- Ten of these per hull, ten a year, run fore and aft between two steel flanges. Eight carry curved cover panels; the lowest two carry none.
- Datum: hull axis. The flange faces are 437.6 mm apart, and each end is welded to one.
- Panels: 3 mm aluminium with an inside radius of 877. Two may meet over one bar, so it needs two rows of M8 screws, 0.85° either side of its middle. Each row has a screw at mid-length and one 185 mm to either side, all pointing at the axis.
- Hoses run underneath, up to a radius of 835.
- Load: a person's foot, 1 kN, anywhere.
- Sea water on all sides.

Flat bar of 50.8 x 25.4 mm does this with two saw cuts. Cut to 437.5, it has only 0.1 mm of play, so the fitter trims each end to a root gap of 2; then it drops between the flanges and is welded at both ends.

The two screw rows lie 13 mm either side of the middle, so about 8 mm of metal remains between each thread and the edge. The holes lean by 0.85°, to stand square to the curved panel. At 25.4 thick, the bar takes 16 mm of M8 thread without breaking through.

The panel rests on the bar's two outer edges. Its underside then lies at a radius of 851, clear of the hoses at 835. A 1 kN foot at mid-span gives under 30 MPa, with the two screw holes there taken off, even if the ends were free to turn.

S355 welds to the flanges and is painted with them. The holes are tapped in a jig.

CAD program (CadQuery, mm):

```python
"""Band bar. The origin is the middle of its aft end: z runs forward along the bar, y points out from the hull, and the hull's axis lies at y = -863.9."""

import math
import cadquery as cq

T3 = 3.04
T13 = 12.7
T19 = 19.05
T25 = 25.4
FIT_UP = 0.05  # gap at a weld; the fitter trims each edge to a root gap of 2, and no bead is drawn
PITCH = {3: 0.5, 4: 0.7, 5: 0.8, 6: 1, 8: 1.25, 10: 1.5, 12: 1.75, 14: 1.5, 16: 2, 18: 1.5, 20: 2.5, 22: 1.5, 24: 3, 27: 2, 30: 3.5, 33: 3.5, 36: 4, 42: 4.5}
TAP_DRILL = {3: 2.5, 4: 3.3, 5: 4.2, 6: 5, 8: 6.8, 10: 8.5, 12: 10.2, 14: 12.5, 16: 14, 18: 16.5, 20: 17.5, 22: 20.5, 24: 21, 27: 25, 33: 29.5, 42: 37.5}
DRILL_POINT = 0.3  # of the diameter, 118 degrees
FORE_JOINT = 640
FLANGE_T = T19
SPACER_T = T13
HALF_JOINT = FLANGE_T + SPACER_T / 2
FRONT_X = 1103
FRONT_L = FRONT_X - FORE_JOINT - HALF_JOINT
BAND_R = 880
BAR_W, BAR_ROW, BAR_HOLES = 50.8, 0.85, (-185, 0, 185)
BAR_TOP = math.sqrt((BAND_R - T3) ** 2 - (BAR_W / 2) ** 2)


def sin(degrees):
    return math.sin(math.radians(degrees))


def cos(degrees):
    return math.cos(math.radians(degrees))


def tan(degrees):
    return math.tan(math.radians(degrees))


def tapped(plane, size, length):
    """A tapped hole along the plane's y axis; a blind one is drilled three pitches deeper than its thread."""
    r = TAP_DRILL[size] / 2
    depth = length + 3 * PITCH[size]
    return (
        cq.Workplane(plane)
        .polyline([
            (0, -1),
            (size / 2, -1),
            (size / 2, length),
            (r, length),
            (r, depth),
            (0, depth + 2 * r * DRILL_POINT),
        ])
        .close()
        .revolve(360, (0, 0, 0), (0, 1, 0))
    )


BAR_L = FRONT_L - 2 * FIT_UP

part = cq.Workplane("XY").rect(BAR_W, T25).extrude(BAR_L)

for a in (-BAR_ROW, BAR_ROW):
    for x in BAR_HOLES:
        plane = cq.Plane(
            origin=(BAR_TOP * tan(a), T25 / 2, BAR_L / 2 + x),
            xDir=(-cos(a), sin(a), 0),
            normal=(0, 0, 1),
        )
        part = part.cut(tapped(plane, 8, 16))

result = part
```
